Two cables leave a servo motor through threaded plastic necks. One nut design must close both. Distances run outward from a plane across each neck, 7 mm short of its end.
1. The neck is 11.3 mm in diameter up to 2.4, then 10 mm, threaded M10 x 0.75 from 3.6 on, and ends at 7. The plain length between lets the thread-cutting tool run out.
2. On its end sits a rubber seal, 9.1 mm outside and 3.1 long, with a 0.4 mm cone that narrows to 7.4 mm. The nut must press it to 2.6 and close it on the cable.
3. Cables are 6 and 7 mm thick.
4. On one neck the motor's flat housing lies 7 mm from the cable's axis, and the nut must turn past it. A spanner comes from above.
5. IP65, oil splashes, in the air outside the hot housing.
6. 100,000 a year.

The housing 7 mm away settles the outside. A hexagon of 13 mm would reach 7.5 mm at its corners and jam. At 11.8 mm across flats, with the corners trimmed, it reaches 6.7 mm and turns freely.

That leaves about 0.9 mm of wall outside the thread, so the plastic is glass-filled: PA6-GF30, which is tough and bears oil. The nut is moulded with a plain bore and then tapped.

It starts 3.9 mm out, clear of the neck's shoulder, and is 6.6 mm long. Some 3.1 mm of thread engages, or four turns. Beyond it a 9.2 mm room holds the seal and ends in a cone that pushes the rubber inward. The mouth is 7.4 mm, which passes the thicker cable.

The part in build123d (millimetres):

```python
"""Gland nut. z = 0 is the plane across the neck that the brief measures from; Z runs outward."""

from build123d import *

EDGE = 0.3  # broken edges
LEAD = 0.5  # height of the bevel on the hexagon's inner end
GLAND_AF = 11.8
NUT_FROM = 3.9
GLAND_H = 10.5
GLAND_THREAD = 10
GLAND_TOP = 7
NUT_THREAD, NUT_BORE = 4.1, 7.4
GLAND_SEAL_D = 9.1
GLAND_SEATED = 2.6
GLAND_CONE = 0.4


def profile(*points):
    """An outline of (radius, z) or (radius, z, corner radius), to be revolved about Z."""
    with BuildSketch(Plane.XZ) as outline:
        Polygon(*[p[:2] for p in points], align=None)
        for r, z, *corner in points:
            if corner:
                fillet(outline.vertices().sort_by_distance((r, z, 0))[0], corner[0])
    return outline.sketch


corner, r, room, lip = GLAND_AF * 0.57, GLAND_THREAD / 2, GLAND_SEAL_D / 2 + 0.05, GLAND_TOP + GLAND_SEATED
with BuildPart() as nut:
    revolve(profile((r, NUT_FROM), (GLAND_AF / 2, NUT_FROM), (corner, NUT_FROM + LEAD), (corner, GLAND_H - 1.5), (r - 0.2, GLAND_H), (NUT_BORE / 2 + EDGE, GLAND_H),
                    (NUT_BORE / 2, GLAND_H - EDGE), (NUT_BORE / 2, lip), (room, lip - GLAND_CONE), (room, NUT_FROM + NUT_THREAD), (r, NUT_FROM + NUT_THREAD)), Axis.Z)
    with BuildSketch(Plane.XY.offset(NUT_FROM)):
        RegularPolygon(GLAND_AF / 2, 6, major_radius=False, rotation=30)
    extrude(amount=GLAND_H, taper=0.6, mode=Mode.INTERSECT)

result = nut.part
```
